- Spreads the force of three small screws over the boss of a thin flexible cup, so that the boss stays tight on its hub.
- Datum: the boss's inner face; the plate lies on it, inside the cup.
- The boss is 7 mm across. Beyond it, in the same plane, the cup's floor is about 0.1 mm thick and flexes all the time, so nothing may press there.
- The hub's spigot, 1.995 mm across, stands 0.8 mm out of the boss.
- Screws: M1.6 x 4 with 3 mm heads, on a 4.6 mm circle, up to 960 N each. The hub's threads start 0.8 mm below the datum and are 2.6 mm deep.
- Pins: three slotted spring pins of 1 mm, midway between the screws, driven in through the plate until they stand 1.2 mm out of the boss.
- Runs in grease; 1,500 a year.

The outer edge of the screw heads sets the outside: 2.3 + 1.5 mm from the centre makes 7.6 mm across. That is wider than the boss, so the edge toward the cup is rounded by 0.3 mm. The flat then ends at 7.0 mm, and the rim stays off the flexing floor.

It is 1.2 mm thick. The pins end flush with it, and the screws keep 2 mm in the hub, more than five turns.

The screw holes are 1.7 mm, while the fillet under an M1.6 head may be up to 2.0 mm across. On a sharp edge a head could ride and lose tension as the edge gives, so the three holes have a 90 degree countersink of 2.1 mm on the side of the heads. It clears the fillet even when a screw lies against the wall of its hole. The head still bears on a ring 0.3 mm wide, which 960 N press with about 420 N/mm²; C45 stands some 600 under a screw head.

The spigot goes through a 2.05 mm hole, which centres the plate loosely; nothing here needs better. The pin holes are 1.1 mm, wider than the 1 mm pins, so the plate hardly fights the boss and the hub for their position. Each has a countersink of 1.4 mm, wide enough to start a spring pin that is still open.

Plain C45 is strong enough for a plate in compression. It is turned from bar, drilled in a jig that locates on the centre hole, tumbled and oiled.

CAD program (CadQuery, mm):

```python
"""Clamp plate. Slips over the hub's spigot and presses the cup's boss on the hub. Origin: the face under the screw heads."""

import cadquery as cq

FINE_EDGE = 0.1
CUP_PILOT_D = 2
PLATE_D, PLATE_T, PLATE_BORE = 7.6, 1.2, CUP_PILOT_D + 0.05
PLATE_RIM_R = 0.3  # keeps the rim off the flexing diaphragm
CUP_CIRCLE, CUP_SCREWS = 4.6, 3
CUP_SCREW_HOLE = 1.7
CUP_SCREW_SINK_D = 2.1  # clears the fillet under the screw's head
CUP_SCREW_START, PIN_START = 0, 60
PIN_HOLE = 1.1
PIN_SINK_D = 1.4  # wider than a free pin

plate = (
    cq.Workplane("XY")
    .circle(PLATE_D / 2)
    .circle(PLATE_BORE / 2)
    .extrude(PLATE_T)
    .faces(">Z")
    .edges(cq.selectors.RadiusNthSelector(0))
    .chamfer(FINE_EDGE)
    .faces(">Z")
    .edges(cq.selectors.RadiusNthSelector(-1))
    .fillet(PLATE_RIM_R)
)

# The screw and pin holes are sunk from the underside
underside = cq.Workplane(cq.Plane(origin=(0, 0, 0), xDir=(1, 0, 0), normal=(0, 0, -1)))
plate = (
    plate.copyWorkplane(underside)
    .polarArray(CUP_CIRCLE / 2, CUP_SCREW_START, 360, CUP_SCREWS)
    .cskHole(CUP_SCREW_HOLE, CUP_SCREW_SINK_D, 90)
    .copyWorkplane(underside)
    .polarArray(CUP_CIRCLE / 2, PIN_START, 360, CUP_SCREWS)
    .cskHole(PIN_HOLE, PIN_SINK_D, 90)
)

result = plate
```
